An operator pulls a movable table beam of a panel router along its guides by this part, which also closes the beam's vacuum duct at the front end. On the beam's end face, with the middle of its lower edge as datum, two M6 threads lie 33 mm to either side and 15 mm up and take screws with 18 mm washers, the 40 x 34 mm duct is centred 25 mm up and is sealed by an O-ring with a 2.5 mm cord, the beam is 125 mm wide and 50 mm high, but only 106 mm wide above 30 mm, and panels lie 100 mm up. They lie on vacuum pods, 150 mm wide, which slide along the beam and must stop at this part. A gloved hand may lean on it with 500 N in any direction; the duct holds 60 kPa of vacuum, and 360 are needed a year.

Handle and duct cover become one piece, because both want the same two screws. At 360 a year I print it in PA12 from powder and save the mould; the loop needs no draft.

The cover is 125 x 50 mm and 14 mm thick; its upper corners stand out beside the narrow top of the beam and stop the pods. An O-ring groove 3.4 mm wide and 2 mm deep runs round the duct and squeezes the cord by 20%.

The loop stands 70 mm out from the beam, with an opening of 93 x 36 mm for three gloved fingers and 4 mm radii on its rims. It is 24 mm high and starts 26 mm up, because the washers reach to 24 mm.

Leaning on the bar bends the two arms, each 16 x 24 mm: 500 N x 45 mm over 2 x 16 x 24² / 6 = 3070 mm³ is about 7 MPa. A sideways push bends them over their 16 mm side and gives about 11 MPa. Both are low for nylon.

The cover's thickness decides whether the duct stays tight under a hand that leans down. Its screws sit only 15 mm up, so 500 N x 60 mm / 15 mm pulls them with 1 kN each, and 500 N x 53 mm over (125 - 2 x 6.6) x 14² / 6 = 3650 mm³ is about 7 MPa at their holes. The nylon bears that, but with a modulus of 1700 MPa, and once the screws' grip has relaxed, a 10 mm cover would lift about 0.8 mm at the cord's upper run, where the squeeze is only 0.5 mm, and the duct would leak. At 14 mm the lift is about 0.8 x (10 / 14)³ = 0.3 mm and the cord stays pressed.

The cover's face lies 1 mm below the foot of the opening and runs into it, so the foot needs a full radius only on its upper rim. The screws are M6 x 30: less the cover and a 1.6 mm washer, they reach 14.4 mm into the beam.

The part in build123d (millimetres):

```python
"""Rail handle. Closes the front end of a cross rail; z points to the operator."""

from build123d import *

CENTRE = [(0, 0)]


def row(pitch, count, x=0, y=0):
    """Points along the first axis, centred on (x, y)."""
    return [(x + pitch * (k - (count - 1) / 2), y) for k in range(count)]


CLEAR = {3: 3.4, 4: 4.5, 5: 5.5, 6: 6.6, 8: 9, 10: 11, 12: 13.5}
CROSS_RAIL = (1300, 125, 50)
WEB_Y = 33
RAIL_END_HOLES = row(2 * WEB_Y, 2, y=15)
HANDLE_L = 70
RAIL_CAP_T = 14  # at 10, a hand that leans on the loop would lift the cover off its O-ring
DUCT_SEAL = (46, 41, 5)
SEAL_GROOVE = (3.4, 2)


def top(z):
    return Pos(0, 0, z)


def boss(d, z0, z1, points=CENTRE, face=Location(), mode=Mode.ADD):
    with Locations(*[face * Pos(u, v, (z0 + z1) / 2) for u, v in points]):
        Cylinder(d / 2, abs(z1 - z0), mode=mode)


def holes(face, points, d, depth):
    boss(d, -depth, 0, points, face, Mode.SUBTRACT)


def plate(width, height, radius=0, x=0, y=0, plane=Plane.XY):
    with BuildSketch(plane) as sketch:
        with Locations((x, y)):
            RectangleRounded(width, height, radius) if radius else Rectangle(width, height)
    return sketch.sketch


def close_duct():
    """The screw holes and the O-ring's groove of what closes the end of a cross rail."""
    holes(top(RAIL_CAP_T), RAIL_END_HOLES, CLEAR[6], RAIL_CAP_T)
    (width, height, radius), (gap, depth) = DUCT_SEAL, SEAL_GROOVE
    outer, inner = (plate(width + grow, height + grow, radius + grow / 2, y=CROSS_RAIL[2] / 2) for grow in (gap, -gap))
    extrude(outer - inner, depth, mode=Mode.SUBTRACT)


_, width, height = CROSS_RAIL
with BuildPart() as part:
    with BuildSketch(Plane.XZ.offset(-height)) as sketch:
        Rectangle(width, HANDLE_L, align=(Align.CENTER, Align.MIN))
        fillet(sketch.vertices().group_by(Axis.Y)[-1], 24)
        with Locations((0, HANDLE_L / 2 - 2)):
            RectangleRounded(width - 32, HANDLE_L - 34, 12, mode=Mode.SUBTRACT)
    extrude(amount=24)
    fillet([edge for face in part.faces().filter_by(Axis.Y) for edge in face.inner_wires()[0].edges()], 4)
    extrude(plate(width, height - 12, y=(height - 12) / 2), RAIL_CAP_T)  # ends inside the loop's foot, whose upper rim keeps its radius
    close_duct()

result = part.part
```
